An M24 x 2 nut on the end of the pinion shaft clamps the input flange, and with it the pinion's bearings. The trouble is the flange's splined hole. It is 38.3 mm across its grooves, and the nut, at 36 mm across flats, would bear on little more than the tips of the spline's teeth. Design the piece that goes between.

Datum is the floor that it rests on, at the bottom of a 55 mm counterbore with a 1 mm corner radius. The shaft's thread ends 32 mm above that floor with a 1.5 mm chamfer, and the 24 mm high nut must sit wholly on full thread. The splined end of the shaft stays 2 mm below the floor. Reckon with 150 kN of clamping force. The flange is medium-carbon steel. One per axle, 1,500 a year.

A plain ring does it, if it is thick and hard enough to bridge the hole. The thread leaves 6.5 mm under the nut, so I make it 6 mm.

The nut presses inside the hole's edge and the floor supports the ring outside it. The shear on that 38.3 mm circle is 150 kN / (π x 38.3 x 6) = 208 MPa, with some dishing on top. That calls for 42CrMo4, cut from plate and hardened.

The outside is 52 mm, which clears the counterbore's corner radius and still leaves 970 mm² on the floor. The pressure there is about 155 MPa, which the flange's steel takes. The bore is 24.5 mm, to pass over the thread and keep the ring central.

The part in CadQuery (millimetres):

```python
"""Pinion washer. Bridges the flange's spline under the nut.

z runs along the shaft from the middle of the axle toward the nut; the floor that the washer rests on is at z = 254.
"""

import cadquery as cq

NUT_SEAT = 254
NUT_WASHER_D = 52
NUT_WASHER_T = 6

result = (
    cq.Workplane("XY", origin=(0, 0, NUT_SEAT))
    .circle(NUT_WASHER_D / 2)
    .circle(24.5 / 2)
    .extrude(NUT_WASHER_T)
)
```
